This is the moving table of a small hand-wound stage. It slides on two rods above a rig plate and carries sensors and fixtures.

Measured from the plate and the screw's axis:
1. Rods, 8 mm, at ±26 mm and height 10 mm. Each runs in two bought wrapped bushes, 10 mm outside and 12 mm long.
2. Screw, 8 mm, on the axis at height 10 mm. Its brass nut, 12.05 mm outside and 18 mm long, enters from the knob side and ends flush with that face.
3. The screw drives with 50 N either way. It can push with 600 N away from the knob, when the carriage is forced against a flat end block.
4. Fixtures: six M5 screws at ±12 mm, three to a row at 15.5 mm pitch, entering up to 8 mm.
5. The fixed blocks are 20 mm high. Fixtures must pass over them, and nothing may rub on the plate.
6. Length up to 45 mm, width up to 80 mm.
7. A scale lies on the plate alongside.

A block of 6061-T6, 70 × 40 × 20 mm, is milled from bar and anodised black. It sits 0.5 mm above the plate, which also puts its table 0.5 mm above the fixed blocks.

The rod bores are 10 mm right through, so each pair of bushes shares one reamed line. Their mouths have a 60 degree countersink to lead the wrapped bushes in.

The nut's seat is 12 mm across and 18 mm deep, and ends at a step where the screw's passage narrows to 10 mm. This step takes the 600 N push. With the nut's lead-in allowed for, the ring is about 25 mm², so it sees 24 N/mm².

The M5 holes fall in solid metal: each spans 9.5 to 14.5 mm from the axis, between the nut's seat at 6 mm and the bush bore at 21 mm. They are threaded 10 mm deep and drilled 13 mm for the tap. A pointer 0.3 mm deep is engraved on one side, after anodising so that it shows bright.

The part in OpenSCAD (millimetres):

```openscad
// Carriage.

$fn = 96;

WIDTH = 70;
HEIGHT = 20;
CARRIAGE_L = 40;
CARRIAGE_LIFT = 0.5;  // its underside clears the mounting plane, and its table the blocks
AXIS_Z = HEIGHT / 2;
EDGE = 0.3;  // chamfer on edges and mouths
TABLE_SPAN = 24;
TABLE_STEP = 15.5;
TABLE_THREAD = 5;  // M5
TABLE_THREAD_DEPTH = 10;
TABLE_DRILL = 4.2;
TABLE_DRILL_DEPTH = 13;
POINTER_BASE = 2.6;
POINTER_ANGLE = 70;
POINTER_Z = 2.5;
POINTER_DEPTH = 0.3;
POINTER_R = 0.5;  // the pointer is engraved, not laser-marked, so its corners are round
ROD_SPAN = 52;
GUIDE_OD = 10;
GUIDE_MOUTH_ANGLE = 60;  // leads the wrapped bushes in
NUT_SEAT = 12;
NUT_L = 18;
SCREW_PASSAGE = 10;
ROD_XS = [-ROD_SPAN / 2, ROD_SPAN / 2];
TABLE_HOLES = [for (i = [-1, 1], j = [-1, 0, 1]) [i * TABLE_SPAN / 2, j * TABLE_STEP]];
eps = 0.01;

// Box centred on the origin, with all its edges chamfered.
module chamfered_box(x, y, z, c) {
    hull() {
        cube([x, y - 2 * c, z - 2 * c], center = true);
        cube([x - 2 * c, y, z - 2 * c], center = true);
        cube([x - 2 * c, y - 2 * c, z], center = true);
    }
}

// Places children on the end face at y, with z outward and the origin on the screw's axis.
module end_face(y) {
    translate([0, y, AXIS_Z]) rotate([y > 0 ? -90 : 90, 0, 0]) children();
}

// Bore down from z = 0, with a 90 degree chamfer at its mouth.
module bore(d, depth) {
    r = d / 2;
    rotate_extrude()
        polygon([[0, -depth], [r, -depth], [r, -EDGE], [r + EDGE + eps, eps], [0, eps]]);
}

// Through bore for the bushes of a rod, centred on the origin, with a lead-in at both ends.
module guide() {
    r = GUIDE_OD / 2;
    end = CARRIAGE_L / 2;
    slope = tan(GUIDE_MOUTH_ANGLE / 2);
    mouth_r = r + EDGE + eps * slope;
    neck = end - EDGE / slope;
    rotate_extrude()
        polygon([
            [0, -end - eps], [mouth_r, -end - eps], [r, -neck],
            [r, neck], [mouth_r, end + eps], [0, end + eps]
        ]);
}

module table_hole() {
    translate([0, 0, -TABLE_THREAD_DEPTH])
        cylinder(d = TABLE_THREAD, h = TABLE_THREAD_DEPTH + eps);
    translate([0, 0, -TABLE_DRILL_DEPTH])
        cylinder(d = TABLE_DRILL, h = TABLE_DRILL_DEPTH + eps);
}

// Triangle about its centroid, pointing down, with round corners.
module pointer() {
    h = POINTER_BASE / 2 * tan(POINTER_ANGLE);
    offset(r = POINTER_R) offset(delta = -POINTER_R)
        polygon([[-POINTER_BASE / 2, h / 3], [0, -2 * h / 3], [POINTER_BASE / 2, h / 3]]);
}

module carriage() {
    difference() {
        translate([0, 0, CARRIAGE_LIFT + HEIGHT / 2])
            chamfered_box(WIDTH, CARRIAGE_L, HEIGHT, EDGE);
        for (p = TABLE_HOLES)
            translate([p[0], p[1], CARRIAGE_LIFT + HEIGHT]) table_hole();
        end_face(-CARRIAGE_L / 2) bore(SCREW_PASSAGE, CARRIAGE_L - NUT_L + eps);
        for (x = ROD_XS)
            translate([x, 0, AXIS_Z]) rotate([90, 0, 0]) guide();
        end_face(CARRIAGE_L / 2) bore(NUT_SEAT, NUT_L);  // seat of the nut
        // index for a scale on the user's plate
        translate([-WIDTH / 2 - eps, 0, POINTER_Z]) rotate([90, 0, 90])
            linear_extrude(POINTER_DEPTH + eps) pointer();
    }
}

carriage();
```
